When a robot's controller is dead, someone must free one joint by hand. This panel holds the three controls for that: a rotary selector, a push button and a 24 V inlet.

From the panel's centre, they stand at heights +34, -8 and -40 mm on the middle line. Each has a 16 mm threaded neck with a flat 7.2 mm from its centre, facing +x, and must not turn in use. The selector's body is 34 mm across and sits behind the panel; its neck and nut can clamp up to 6 mm. The nuts are 19 mm across. The selector's knob is 26 mm across and points to off or to one of six joints. Off is straight up, and joints 1 to 6 follow clockwise, 30° apart.

The panel closes a window 46 × 116 mm in a casting, which has M5 threads at (±30, ±58). The flat round the window measures 78 × 146 mm. Expect finger loads and some spatter. 600 a year.

A flat plate does this job, so it is laser cut from 4 mm S235 and zinc plated, with no second operation on the holes. The selector could clamp up to 6 mm; 4 mm leaves its nut full thread.

The plate measures 72 × 140 mm with 6 mm corners. It overlaps the window by 13 mm at the sides and 12 mm at the ends, and stays inside the casting's flat.

Each control's hole is 16.2 mm with its flat at 7.3 mm, 0.1 mm more than the neck all round. The flat takes the twist when the knob is turned or a nut is tightened, so no separate locking washer is needed. The laser cuts that shape as easily as a round hole.

Four 5.5 mm holes take the M5 screws.

Without marks round the knob, someone could free the wrong joint and the arm could drop on them. So the plate bears 0 for off and 1 to 6 for the joints at the selector's positions, 5 mm high on a radius of 18 mm, which clears the knob by at least 2 mm. The laser engraves them 0.2 mm deep before plating, so the zinc covers them too.

CAD program (build123d, mm):

```python
"""Brake plate."""

import math
from build123d import *

PITCH = {3: 0.5, 4: 0.7, 5: 0.8, 6: 1, 8: 1.25, 10: 1.5, 12: 1.75, 16: 2, 20: 1.5, 25: 1.5, 32: 1, 36: 1.5}
CLEAR = {3: 3.4, 4: 4.5, 5: 5.5, 6: 6.6, 8: 9, 10: 11, 12: 13.5, 16: 18, 20: 22}
FACED = ("back face", "spot face")


def polar(r, angle, about=(0, 0)):
    return about[0] + r * math.cos(math.radians(angle)), about[1] + r * math.sin(math.radians(angle))


def corners(a, b, about=(0, 0)):
    return [(about[0] + i * a, about[1] + j * b) for i, j in ((1, 1), (-1, 1), (-1, -1), (1, -1))]


def spot(way, level, p=(0, 0)):
    """A point on the face that looks along way ("+Y", or a Plane); p holds its other two coordinates."""
    if isinstance(way, Plane):
        return way.from_local_coords((*p, level))
    return Vector({"X": (level, *p), "Y": (p[0], level, p[1]), "Z": (*p, level)}[way[-1]])


def pitch_of(cut):
    return cut.fine or PITCH[cut.d]


PLATE_THICK = 4
BRAKE_PLATE = (72, 140)
BRAKE_SCREWS = corners(30, 58)
SELECTOR_AT, BUTTON_AT, INLET_AT = (0, 34), (0, -8), (0, -40)
PANEL_HOLE = 16
PANEL_FLAT = 7.2
MARK_R, MARK_STEP, MARK_DEEP = 18, 30, 0.2  # engraved round the knob, clockwise from off at the top
MARK_BARS = [(0, 2.2, 3, 0.6), (0, 0, 3, 0.6), (0, -2.2, 3, 0.6), (-1.2, 1.1, 0.6, 2.8), (1.2, 1.1, 0.6, 2.8), (-1.2, -1.1, 0.6, 2.8), (1.2, -1.1, 0.6, 2.8)]  # x, y, wide, high
MARKS = ["023456", "46", "01245", "01246", "1346", "01236", "012356"]  # the bars that make up 0 (off) and 1 to 6 (the joints)


def outline(points, r=0):
    face = Face(Wire.make_polygon([Vector(p) for p in points]))
    face = face if face.normal_at().Z > 0 else Face(Wire.make_polygon([Vector(p) for p in points[::-1]]))
    return face.fillet_2d(r, face.vertices()) if r else face


def oblong(wide, high, r=0, about=(0, 0)):
    return outline(corners(wide / 2, high / 2, about), r)


def disc(d, about=(0, 0)):
    return Face(Wire.make_circle(d / 2, Plane((*about, 0))))


def belt_round(lobes, less=0):
    """The outline drawn taut round circles (a, b, radius), which are listed anticlockwise."""
    lobes = [(a, b, r - less) for a, b, r in lobes]
    pairs = list(zip(lobes, lobes[1:] + lobes[:1]))
    leave = [math.degrees(math.atan2(q[1] - p[1], q[0] - p[0]) - math.acos((p[2] - q[2]) / math.dist(p[:2], q[:2]))) for p, q in pairs]
    edges = []
    for k, (p, q) in enumerate(pairs):
        wrap = (leave[k] - leave[k - 1]) % 360
        edges.append(Edge.make_three_point_arc(*(polar(p[2], leave[k - 1] + wrap * t, p) for t in (0, 0.5, 1))))
        edges.append(Edge.make_line(polar(p[2], leave[k], p), polar(q[2], leave[k], q)))
    return Face(Wire(edges))


def slot(wide, travel, about=(0, 0), swing=0):
    """The room of a round pin that moves by travel each way."""
    return belt_round([(*polar(s * travel, swing, about), wide / 2) for s in (1, -1)])


def lay(axis, level, sketch):
    plane = axis.offset(level) if isinstance(axis, Plane) else {"X": Plane.YZ.offset(level), "Y": Plane.XZ.offset(-level), "Z": Plane.XY.offset(level)}[axis]
    return plane * sketch


def slab(axis, start, end, sketch, mode=Mode.ADD):
    """Extrudes one sketch or several along an axis, from one level to another."""
    along = spot(axis, end) - spot(axis, start)
    extrude([lay(axis, start, s) for s in (sketch if isinstance(sketch, list) else [sketch])], along.length, along.normalized(), mode=mode)


def cutter(cut):
    """The room that one hole, seat or spigot takes, with its mouth at z = 0."""
    r, deep, over, point = cut.d / 2, -cut.depth, 0.01, 0.6
    if cut.kind == "slot":
        return Solid.extrude(slot(cut.d, cut.run.length), (0, 0, deep))
    if cut.kind in FACED:
        return Solid.extrude(oblong(cut.d, cut.d, cut.core) if cut.core else disc(cut.d), (0, 0, deep))
    if cut.kind == "tap":
        core, floor = round(cut.d - pitch_of(cut), 1) / 2, deep - 2 * pitch_of(cut)
        section = [(0, over), (r, over), (r, deep), (core, deep), (core, floor), (0, floor - point * core * (cut.d < 25))]
    elif cut.kind == "ream" and cut.d <= max(13, 2 * cut.depth):
        drill = r - 0.04
        section = [(0, over), (r, over), (r, deep), (drill, deep), (drill, deep - 0.95), (0, deep - 1 - point * (drill - 0.06))]
    elif cut.kind == "ream":
        section = [(0, over), (r, over), (r, deep), (r - 0.25, deep), (r - 0.25, deep - 1), (0, deep - 1)]
    elif cut.kind == "countersink":
        section = [(0, over), (cut.core / 2 + over, over), (r, r - cut.core / 2), (r, deep - over), (0, deep - over)]
    else:
        deep -= over * (cut.kind in ("drill", "tap through"))
        section = [(cut.core / 2, 0), *[(r + cut.lead, 0)] * bool(cut.lead), (r, -cut.lead), (r, deep), (cut.core / 2, deep)]
    return Solid.revolve(Plane.XZ * outline(section), 360, Axis.Z)


def bore(cuts):
    for kind in dict.fromkeys((c.kind, c.d) for c in cuts):
        add([Plane(c.at, x_dir=c.run, z_dir=c.out).location * cutter(c) for c in cuts if (c.kind, c.d) == kind], mode=Mode.SUBTRACT)


def panel_hole(at=(0, 0), play=0):
    return (disc(PANEL_HOLE + 2 * play, at) - oblong(10, 20, 0, (at[0] + PANEL_FLAT + play + 5, at[1]))).face()


def mark(k):
    """The bars of one figure, upright at its position of the selector."""
    x, y = polar(MARK_R, 90 - MARK_STEP * k, SELECTOR_AT)
    return [oblong(wide, high, 0, (x + a, y + b)) for a, b, wide, high in (MARK_BARS[int(n)] for n in MARKS[k])]


sketch = oblong(*BRAKE_PLATE, 6)
thick = PLATE_THICK
windows = [*(panel_hole(p, 0.1) for p in (SELECTOR_AT, BUTTON_AT, INLET_AT)), *(disc(CLEAR[5], p) for p in BRAKE_SCREWS)]
cuts = ()

with BuildPart() as piece:
    slab("Z", 0, thick, sketch)
    if windows:
        slab("Z", 0, thick, list(windows), Mode.SUBTRACT)
    slab("Z", thick, thick - MARK_DEEP, [bar for k in range(len(MARKS)) for bar in mark(k)], Mode.SUBTRACT)
    bore(cuts)

result = piece.part
```
